A drone's arm is a 20 mm square aluminium tube with 1 mm walls, in 6061-T6 that yields at 240 MPa. It needs reinforcing inside its root. Measured from the tube's inner end, vertical sleeves 7 mm across, with the hub's studs in them, cross it at 12, 37 and 62 mm. There is a 3 mm drain in the underside at 84 mm.

The landing leg stands 375 mm out and can push up with 320 N. A cable plug 13 mm long, 11.2 high and 5 thick must still pass every sleeve on its way through the arm. Stiffness counts as much as strength, since the rotors shake the arm, and so does weight. Four go in each aircraft, 400 a year.

At the outer stud the leg makes 320 x 313 = 100 N m. The bare tube, weakened by its holes, would see about 294 MPa there and yield. A second square tube inside adds metal only where the bending is high.

I saw it from 18 x 1.5 mm 6061-T6 and skim the outside to 17.7 mm, leaving 0.15 mm a side for epoxy. It runs from 30 to 184 mm. Beyond that the plain arm sees 133 MPa. The full section's second moment rises from about 4,580 to 8,540 mm⁴, and the stress at the stud falls to 177 MPa.

Its 15 mm bore would leave only 4 mm beside a sleeve, too little for the plug. So both sides have a slot 12 mm high, open at the inner end and reaching 18 mm past the last sleeve, which restores 5.5 mm. Two of the sleeves pass through 7.1 mm holes and fix its place, and a 3 mm hole continues the drain. The outer end has a 0.5 mm lead-in.

The model, in CadQuery:

```python
"""Arm doubler. Nearly doubles the section where the arm bends most. It lifts the arm's first modes to 54 and 56 Hz, clear of the loaded hover at 39 and 46 Hz,
and keeps the root elastic in a landing. The hub's sleeves pass through it and fix its place.
x runs out along the arm's axis from the aircraft's centre line; the arm tube's inner end is at x = 66"""

import cadquery as cq

ARM = 20
ARM_WALL = 1
ARM_BOLTS = (78, 103, 128)
MOTOR_AT = 441
FISH_AT = MOTOR_AT - 55
ARM_DRAIN = 3
ARM_DRAINS = (150, FISH_AT)
ARM_SLEEVE = 7
SLEEVE_PLAY = 0.1
DOUBLER_STOCK, DOUBLER_WALL, DOUBLER_AT = 18, 1.5, (96, 250)  # a tube bonded into the arm's root
DOUBLER, DOUBLER_LEAD_IN = ARM - 2 * ARM_WALL - 0.3, 0.5  # skimmed, to leave 0.15 a side for the epoxy
DOUBLER_SLOT, DOUBLER_SLOT_END = 12, 146  # the motor's plug passes the sleeves in these slots

DOUBLER_HOLES = [*[(s, ARM_SLEEVE + SLEEVE_PLAY) for s in ARM_BOLTS[1:]], (ARM_DRAINS[0], ARM_DRAIN)]


def doubler_slot():
    start = DOUBLER_AT[0] - DOUBLER_SLOT
    return (
        cq.Workplane("XY")
        .box(DOUBLER_SLOT_END - start, 2 * DOUBLER, DOUBLER_SLOT)
        .edges("|Y")
        .fillet(4)
        .translate(((start + DOUBLER_SLOT_END) / 2, 0, 0))
    )


bore = DOUBLER_STOCK - 2 * DOUBLER_WALL
doubler = (
    cq.Workplane("YZ", origin=(DOUBLER_AT[0], 0, 0))
    .rect(DOUBLER, DOUBLER)
    .extrude(DOUBLER_AT[1] - DOUBLER_AT[0])
    .faces(">X")
    .chamfer(DOUBLER_LEAD_IN)
    .faces(">X")
    .workplane()
    .rect(bore, bore)
    .cutThruAll()
    .cut(doubler_slot())
)
for s, d in DOUBLER_HOLES:
    doubler = doubler.copyWorkplane(cq.Workplane("XY", origin=(s, 0, DOUBLER))).hole(d)

result = doubler
```
